We are moulding a rolling diaphragm for a valve actuator, 2,000 a year. This piece is the reinforcement on its upper, spring side; 1.9 mm of nitrile is moulded under it, for 2.4 mm in all. Heights are from the middle of the clamped rim.

The rim lies between casings 285 mm across, with twelve 8 mm bolts on a 262 mm circle. Inside it the upper casing's wall has a 222 mm bore, joined to the rim by a 10 mm radius. The moving plate is a cup 196 mm across with a 12 mm bottom corner; its floor stands at -36 with the valve shut, and its wall reaches +30. A 26 mm hub passes through the centre.

The plate rises 25 mm. Air at up to 4 bar pushes from below, and the diaphragm must bridge the gap between plate and wall without stretching. Ambient is -20 to 60 °C.

Rubber alone would balloon in the 13 mm gap, so a nylon fabric carries the load. The pull in the fold is pressure times half the gap: 0.4 MPa × 6.5 mm = 2.6 N/mm, which a 0.5 mm ply can take. It is formed to shape before the rubber is moulded on, so that the fabric lies where it will work.

The ply follows the cup's floor, corner and wall, turns over in a fold and comes down the casing's wall to the rim. The fold stands 17 mm above the rim. With the valve shut that just leaves room for the rim's 10 mm radius and the fold's own 6.2 mm. When the plate rises 25 mm the fold rolls up by half of that.

Twelve 9 mm holes take the bolts, and the fabric keeps them from tearing out. The centre hole is 26.5 mm, for the hub.

CAD program (OpenSCAD, mm):

```openscad
// Diaphragm ply. Nylon fabric on the spring side: it carries the pressure and holds the bolt holes.

$fn = 96;

CLEAR_M8 = 9;
CASE_D = 230;
CASE_T = 4;
RIM_D = 285;
RIM_R = 6;
RIM_PCD = 262;
RIM_BOLTS = 12;
RIM_GAP = 2;
RUBBER_T = 2.4;  // the rim squeezes the rubber by a sixth
PLY_T = 0.5;
FOLD_TOP = 17;
FOLD_R = 5;
PLATE_DROP = 36;
PLATE_D = 196;
PLATE_R = 12;
DISC_HUB = 26;

SPRING_SIDE = RUBBER_T / 2;
PLY_SIDE = RUBBER_T / 2 - PLY_T;
eps = 1;

function xy(p) = [p[0], p[1]];
function unit(v) = v / norm(v);
function reversed(list) = [for (i = [len(list) - 1 : -1 : 0]) list[i]];

// The arc that rounds the square corner p, on the way from a to b.
function arc(a, p, b, r) =
    let (
        u = unit(a - p),
        v = unit(b - p),
        centre = p + r * (u + v),
        steps = round(2 * sqrt(r))
    )
    [for (i = [0 : steps]) let (t = 90 * i / steps) centre - r * (v * cos(t) + u * sin(t))];

// A polygon; a third number rounds that corner.
module outline(points) {
    n = len(points);
    polygon([
        for (i = [0 : n - 1])
            let (p = points[i])
            each len(p) == 3
                ? arc(xy(points[(i + n - 1) % n]), xy(p), xy(points[(i + 1) % n]), p[2])
                : [p]
    ]);
}

// A profile of (radius, z), revolved about z.
module turned(profile) {
    rotate_extrude() outline(profile);
}

// A face of the diaphragm, so far above its middle, from the hub hole outward.
function diaphragm_side(off) =
    let (
        h = RUBBER_T / 2,
        inner = PLATE_D / 2 + h - off,
        outer = CASE_D / 2 - CASE_T - h + off,
        floor_z = off - PLATE_DROP - RIM_GAP / 2
    )
    [
        [(DISC_HUB + 0.5) / 2, floor_z],
        [inner, floor_z, PLATE_R + h - off],
        [inner, FOLD_TOP + off, FOLD_R + off],
        [outer, FOLD_TOP + off, FOLD_R + off],
        [outer, off, RIM_R + CASE_T + h - off],
        [RIM_D / 2, off]
    ];

profile = concat(diaphragm_side(SPRING_SIDE), reversed(diaphragm_side(PLY_SIDE)));

difference() {
    turned(profile);
    for (i = [0 : RIM_BOLTS - 1])
        rotate([0, 0, i * 360 / RIM_BOLTS])
            translate([RIM_PCD / 2, 0, PLY_SIDE - eps])
                cylinder(d = CLEAR_M8, h = PLY_T + 2 * eps, $fn = 32);
}
```
